- Keeps the end turns of a 12-tooth stator off its iron and stops them from spreading. One sits on each end of the stack.
- Datum: the stack's end face, z = 0, and its axis.
- Teeth are 4 mm wide, at 15° and every 30° on. The bore is 28.5 mm, the tooth tips' backs lie at radius 15.25 and the slot floors at 23.4.
- Coils fill radius 15.75 to 23.0. Their end turns build up 3.1 mm.
- The slots open 2 mm wide to the bore. Their liners, of 0.25 mm paper, stand 2.25 mm out of the stack and into this part's slots.
- Wire to iron needs 2.5 mm of creepage.
- At the rear end a ring-shaped circuit board rests on it. The board has three 1.4 mm locating holes at radius 24.15, at 15°, 135° and 255°.
- At the front end the room is 52 mm across and ends at z = 9.
- The winding runs near 110 °C and is potted in epoxy.
- 2,000 a year.

The fences and pegs are small and repeat twelve and three times, so moulding suits 2,000 a year. PPS with 40% glass stands the winding's heat.

The floor is 2.5 mm thick, which is the creepage from the end turns. Beside a tooth the path runs over the liner's edge and down its back to the iron: 0.25 + 2.25 = 2.5 mm. Its outline follows the teeth and slots, and its 51.4 mm outside leaves 0.3 mm all round in the front room.

Two fences on each tooth hold the coil: 0.95 mm thick on the tooth tip and 1.5 mm behind the slot floor. They stand 5 mm high, clear of the 3.1 mm end turns, and so also keep the board off the wire.

Three pegs, 1.2 mm across and 1.2 mm high, stand on outer fences and enter the board. The total of 8.7 mm fits the 9 mm room, so one mould serves both ends.

The underside is flat and makes the parting face. The fences taper by 0.6° for release.

The model, in CadQuery:

```python
"""End insulator."""

from math import cos, radians, sin, tan
import cadquery as cq

bearing_d = 28
slots, first_tooth = 12, 255
stator_bore = bearing_d + 0.5  # the front bearing leads the rotor through it, with half the play of the air gap
tooth_w, shoe_at, yoke_at, slot_mouth, slot_r = 4, 15.25, 23.4, 2, 0.5
insulator_d, insulator_t, fence_h, fence_draft = 51.4, 2.5, 5, 0.6
inner_fence, outer_fence = (0.95, 5.4), (1.5, 8.6)  # thickness, width
peg_d, peg_h, pegs = 1.2, 1.2, 3
half_slot = radians(180 / slots)

peg_circle_r = yoke_at + outer_fence[0] / 2


def beside_tooth(along, across):
    """A point given from the tooth's centre line, in the frame of the slot that lies clockwise of it."""
    return along * cos(half_slot) + across * sin(half_slot), along * sin(half_slot) - across * cos(half_slot)


def up_to_lane(along, lane):
    """How far from the tooth's centre line a lane of that width begins, in the middle of the slot."""
    return along * tan(half_slot) - lane / 2 / cos(half_slot)


def slot_outline(mouth_r):
    """The corners (x, y, radius) of the slot on the x axis, from its mouth at mouth_r round to the other side."""
    side = [(mouth_r, slot_mouth / 2, 0), (*beside_tooth(shoe_at, up_to_lane(shoe_at, slot_mouth)), 0.3),
            (*beside_tooth(shoe_at, tooth_w / 2), slot_r), (*beside_tooth(yoke_at, tooth_w / 2), slot_r)]
    return [(x, -y, r) for x, y, r in side] + [(yoke_at / cos(half_slot), 0, slot_r)] + side[::-1]


def stator_outline(outer, bore, thickness):
    """Yoke and teeth, with a slot on the x axis."""
    corners = slot_outline(bore / 2 - 1)
    profile = cq.Sketch().polygon([c[:2] for c in corners + corners[:1]])
    for x, y, r in corners[1:-1]:
        profile = profile.reset().vertices(cq.selectors.NearestToPointSelector((x, y, 0))).fillet(r)
    slot = cq.Workplane("XY").placeSketch(profile.reset()).extrude(thickness).val()
    all_slots = cq.Workplane("XY").polarArray(0, 0, 360, slots).eachpoint(lambda loc: slot.moved(loc))
    return cq.Workplane("XY").circle(outer / 2).circle(bore / 2).extrude(thickness).cut(all_slots)


def make_end_insulator():
    """Covers one end of the stack; its fences keep the end turns in and carry the winding board, which its pegs locate."""
    insulator = stator_outline(insulator_d, stator_bore, insulator_t)
    for middle, size in ((shoe_at - inner_fence[0] / 2, inner_fence), (peg_circle_r, outer_fence)):
        insulator = insulator.union(
            cq.Workplane("XY", origin=(0, 0, insulator_t))
            .polarArray(middle, first_tooth, 360, slots)
            .rect(*size)
            .extrude(fence_h, taper=fence_draft)
        )
    peg = cq.Solid.makeCone(peg_d / 2, peg_d / 2 - 0.1, peg_h)
    return insulator.union(
        cq.Workplane("XY", origin=(0, 0, insulator_t + fence_h))
        .polarArray(peg_circle_r, first_tooth, 360, pegs)
        .eachpoint(lambda loc: peg.moved(loc))
    )


result = make_end_insulator()
```
